A rescue drone carries lifebuoys on stacked tiers, which four M5 rods tie together. This part keeps two tiers apart and guides a falling buoy.

- Tiers: flat 2.5 mm frames at a pitch of 94 mm, with 5.2 mm holes for the rods.
- The rods stand 207.5 mm from the stack's axis.
- The buoy's bore has a radius of 218 mm. It must slide down past retracted support tips that still reach 208 mm, without catching on them when the aircraft leans.
- The buoy weighs up to 3.2 kg wet. With the aircraft tipped over for loading, all of it may lean on one of these parts.
- Sea water and sand.
- 320 a year are needed.

One piece can be both spacer and rail if it is a tube round the tie rod. Its outside must stand farther out than the tips' 208 mm, yet inside the buoy's 218 mm. A 10 mm tube on the rod reaches 207.5 + 5 = 212.5 mm, near the middle of that range.

The length is the pitch less one frame: 94 − 2.5 = 91.5 mm. Square ends keep the frames parallel when the rods are tightened.

The 2 mm wall leaves a 6 mm bore, which drops easily over the M5 rod. A whole buoy leaning on mid-length gives 31.4 × 91.5 / 4 = 720 N·mm, or about 8 MPa. The tube is sawn from 6061 stock and tumbled, so that no burr catches a buoy, then anodised.

The part in FreeCAD (millimetres):

```python
"""Upright."""

import FreeCAD as App
import Part
from FreeCAD import Vector

RING_Z = (170, 264, 358)
FRAME_T = 2.5
UPRIGHT_D = 10
UPRIGHT_WALL = 2
UPRIGHT_L = RING_Z[1] - RING_Z[0] - FRAME_T


def tube(d, wall, length):
    outer = Part.makeCylinder(d / 2, length)
    bore = Part.makeCylinder(d / 2 - wall, length)
    return outer.cut(bore)


def make_upright():
    return tube(UPRIGHT_D, UPRIGHT_WALL, UPRIGHT_L)


result = make_upright()
Part.show(result)
```
